Blue sole for the boots of a 640 g desk robot. One shape should fit left and right; 200 a year.
- Datum: desk below the foot's centre; x sideways, y toward the heel; mm.
- Boot: stands at z 5.8, with a wall 1.6 thick. Its outline joins a 54 × 67 oval (fuller than an ellipse: exponent 2.3 in place of 2) centred at y 7.5 and a 50 mm circle centred at y −11.
- The boot has pilot holes at (0, −22) and (±14, 26) for 2.9 × 9.5 pan-head screws, driven from below. The heads must not touch the desk.
- Bought rubber pads, 8 across and 2 thick, give the grip. Spread them well: the robot must not tip when its back is pressed. The switch there, 90 mm up and 31 mm behind the robot's middle, is pressed forward and down at 45°. Each foot's centre lies 8 mm ahead of that middle, with the toe turned out 19°.
- Load: about 5 N a foot, indoors.

Symmetry about the long axis lets one print serve both feet. The outline is about 61 mm wide and 84 mm long, so it shows all round the boot. The rim rises to 7.2 mm, and to 10.5 mm at the heel, and the boot drops into a recess with 0.2 mm a side.

Four pads sit at (±13, −27) and (±9, 36), which puts 63 mm between front and rear. Their pockets are 1.4 mm deep, so the pads hold the sole 0.6 mm off the desk.

With the toes turned out, the foremost pads lie 38 mm ahead of the robot's middle. The line of a press on the switch meets the desk 59 mm ahead of it, 21 mm beyond those pads. A press of, say, 5 N thus tips with 5 × 0.71 × 21 = 75 N mm. The weight, 6.3 N near the middle, holds with about 240 N mm, so the robot stands. A level push at the switch's height gets no such help from its slope, and tips the robot from about 2.6 N.

Under the boot the sole is hollow, with a 1.6 mm bottom. A ledge stays under the boot's wall, and solid columns stay round screws and pads. The screw heads sink into wells and bear on 2.4 mm of material.

It is PLA, printed on its tread, with support in the screw wells.

The model, in build123d:

```python
"""Sole."""

import math
from build123d import *

WALL = 2.4  # seats, sockets and decks that bear load
SKIN = 1.6  # shells: three beads
FIT = 0.2  # a side, where pieces are pushed or glued together
LEAD_IN = 0.5
FAR = 100  # reaches out of any shell
BOOT_BASE, BOOT_BASE_Y, BOOT_FULL = (27, 33.5), 7.5, 2.3
TOE_CAP, TOE_CAP_Y = (25, 25, 20), -11  # half axes
SOLE_SIZE, SOLE_Y, SOLE_FULL = (30, 41.5), 2.5, 2.4
SOLE_UNDER, SOLE_FLOOR, SOLE_RIM, HEEL_RIM, HEEL_STEP, HEEL_LEAN = 0.6, 5.8, 7.2, 10.5, 0.7, 0.3
SHELL_SCREW = (2.9, 9.5)
WELL_D = 9.2
SOLE_SCREWS, SOLE_PADS, SOLE_SKIN = [(0, -22), (14, 26), (-14, 26)], [(13, -27), (-13, -27), (9, 36), (-9, 36)], SOLE_UNDER + SKIN
PAD_D, PAD_H = 8, 2
LOW = (Align.CENTER, Align.CENTER, Align.MIN)
DOWN = Rot(X=180)
SOLE_GRIP = WALL
FOOT_SCREWS = [Pos(x, y, SOLE_FLOOR - SOLE_GRIP) * DOWN for x, y in SOLE_SCREWS]


def oval(x0, x1, y0, y1, front=2.0, back=None):
    """A closed curve in that box; its fullness is 2 for an ellipse and grows toward a square."""
    points = []
    for k in range(24):
        s, c = math.sin(k * math.pi / 12), math.cos(k * math.pi / 12)
        n = back if back and c > 0 else front
        r = (abs(s) ** n + abs(c) ** n) ** (-1 / n)
        points.append(Vector((x0 + x1) / 2 - (x1 - x0) / 2 * r * s, (y0 + y1) / 2 + (y1 - y0) / 2 * r * c))
    start = Vector(points[1].X - points[0].X, 0)
    return Wire([Edge.make_spline([*points, points[0]], [start, start], parameters=list(range(25)), scale=False)])


def centred(half_axes, grow=0.0, full=2.0):
    a, b = (v + grow for v in half_axes)
    return oval(-a, a, -b, b, full)


def turned(profile, radius=0.0, corners=()):
    """A solid of revolution about z through points (r, z); the corners listed are rounded."""
    with BuildPart() as solid:
        with BuildSketch(Plane.XZ) as section:
            Polygon(*profile, align=None)
            if corners:
                fillet([section.vertices().sort_by_distance(profile[k])[0] for k in corners], radius)
        revolve()
    return solid.part


def boot_print(grow):
    """The outline that the boot stands on."""
    with BuildSketch() as outline:
        with Locations((0, BOOT_BASE_Y)):
            add(Face(centred(BOOT_BASE, grow, BOOT_FULL)))
        with Locations((0, TOE_CAP_Y)):
            Ellipse(TOE_CAP[0] + grow, TOE_CAP[1] + grow)
    return outline.sketch


def well_radius(screw):
    return 0.95 * screw[0] + 2 * FIT


def screw_way(screw, grip, well=0.0):
    """The clearance hole under a screw's head, and the well that the head is sunk in."""
    shank, head = screw[0] / 2 + FIT, well_radius(screw)
    return turned([(0, -grip), (shank, -grip), (shank, 0), *([(head, 0), (head, well), (0, well)] if well else [(0, 0)])])


def tread(grow, rim):
    rings = [(SOLE_UNDER, grow - LEAD_IN), (SOLE_UNDER + LEAD_IN, grow), (rim - 2.5, grow), (rim - 1, grow - LEAD_IN), (rim, grow - 1.5)]
    return Solid.make_loft([Pos(0, SOLE_Y, z) * centred(SOLE_SIZE, g, SOLE_FULL) for z, g in rings], ruled=True)

step = Plane((0, SOLE_Y, SOLE_UNDER), z_dir=(0, 1, HEEL_LEAN))
with BuildPart() as heel:
    add(tread(HEEL_STEP, HEEL_RIM))
    split(bisect_by=step)
with BuildPart() as sole:
    add(tread(0, SOLE_RIM))
    split(bisect_by=step, keep=Keep.BOTTOM)
    add(heel.part)
    with BuildSketch(Plane.XY.offset(SOLE_FLOOR)):
        add(boot_print(FIT))
    extrude(amount=FAR, mode=Mode.SUBTRACT)
    with BuildSketch(Plane.XY.offset(SOLE_SKIN)):
        add(boot_print(-WALL))
        with Locations(*SOLE_SCREWS):
            Circle(WELL_D / 2, mode=Mode.SUBTRACT)
        with Locations(*SOLE_PADS):
            Circle(PAD_D / 2 + SKIN, mode=Mode.SUBTRACT)
    extrude(amount=FAR, mode=Mode.SUBTRACT)
    with Locations(*FOOT_SCREWS):
        add(screw_way(SHELL_SCREW, SOLE_GRIP, WELL_D), mode=Mode.SUBTRACT)
    with Locations(*SOLE_PADS):
        Cylinder(PAD_D / 2 + FIT, PAD_H, align=LOW, mode=Mode.SUBTRACT)

result = sole.part
```
